When a small indoor robot's springy tail is pushed any way, it must touch this fixed contact after about 3 mm of travel, measured 9 mm above the top board. The tail is 1.8 mm thick and stands square to the board; with its axis as datum, the contact is held in a 1.1 mm hole 4.8 mm ahead, through a board 1.6 mm thick, and the battery lies 11 mm under the board there. The buyer solders it in and trues it by hand, and 5,000 go out a year.

A touch from any side asks for a closed circle round the tail, and one piece of wire can be both circle and post. I form it from 0.9 mm C10C steel wire, which fits the 1.1 mm hole, and tin it for soldering. Soft steel also lets the buyer centre the ring by bending it.

The ring's centreline radius is 4.6 mm. Less half the wire and half the tail, that leaves 4.6 − 0.45 − 0.9 = 3.25 mm of travel, and 0.1 mm less at the raised end. The leg stands slightly further out, so the tail meets the ring first.

The turn is level for its first half and then rises by 1.4 mm, from 8.3 to 9.7 mm above the board. The end therefore passes over its own start with a 0.5 mm gap. The leg reaches 6 mm below the board.

CAD program (CadQuery, mm):

```python
"""Tail ring. The origin is on the leg's axis, at the board's underside; z points up, and the tail's axis is at y = 4.8."""

import math
import cadquery as cq

BOARD = 1.6
PAPERCLIP = 0.9  # No. 1 clip
RING_R, RING_HEIGHT, RING_RISE = 4.6, 9, 1.4
RING_LEG_Y = -4.8
RING_BEND = 1
RING_LEG_BELOW = 6
Z = cq.Vector(0, 0, 1)


def sin(degrees):
    return math.sin(math.radians(degrees))


def cos(degrees):
    return math.cos(math.radians(degrees))


def bent_wire(diameter, start, heading, toward, moves):
    profile = cq.Workplane(cq.Plane(origin=start, normal=heading)).circle(diameter / 2)
    edges = []
    at = start
    for word, amount, *radius in moves:
        if word == "FEED":
            end = at + heading * amount
            edges.append(cq.Edge.makeLine(at, end))
            at = end
        elif word == "TURN":
            toward = toward * cos(amount) + heading.cross(toward) * sin(amount)
        else:
            arc = [at + (heading * sin(t) + toward * (1 - cos(t))) * radius[0] for t in (0, amount / 2, amount)]
            edges.append(cq.Edge.makeThreePointArc(*arc))
            at, heading, toward = arc[2], heading * cos(amount) + toward * sin(amount), toward * cos(amount) - heading * sin(amount)
    return profile.sweep(cq.Wire.assembleEdges(edges), transition="transformed")


def ring_wire():
    """A leg, then one turn round the tail that rises to clear its own start."""
    lead_in = math.sqrt(RING_LEG_Y**2 - RING_R**2)
    toward = cq.Vector(-RING_R, lead_in, 0).normalized()
    leg = RING_LEG_BELOW + BOARD + RING_HEIGHT - RING_RISE / 2 - RING_BEND
    lift = math.degrees(math.asin(RING_RISE / (2 * RING_R)))
    moves = [("FEED", leg), ("BEND", 90, RING_BEND), ("FEED", lead_in - RING_BEND), ("TURN", -90), ("BEND", 180, RING_R), ("TURN", -lift), ("BEND", 180, RING_R)]
    return cq.Vector(0, 0, -RING_LEG_BELOW), Z, toward, moves


result = bent_wire(PAPERCLIP, *ring_wire())
```
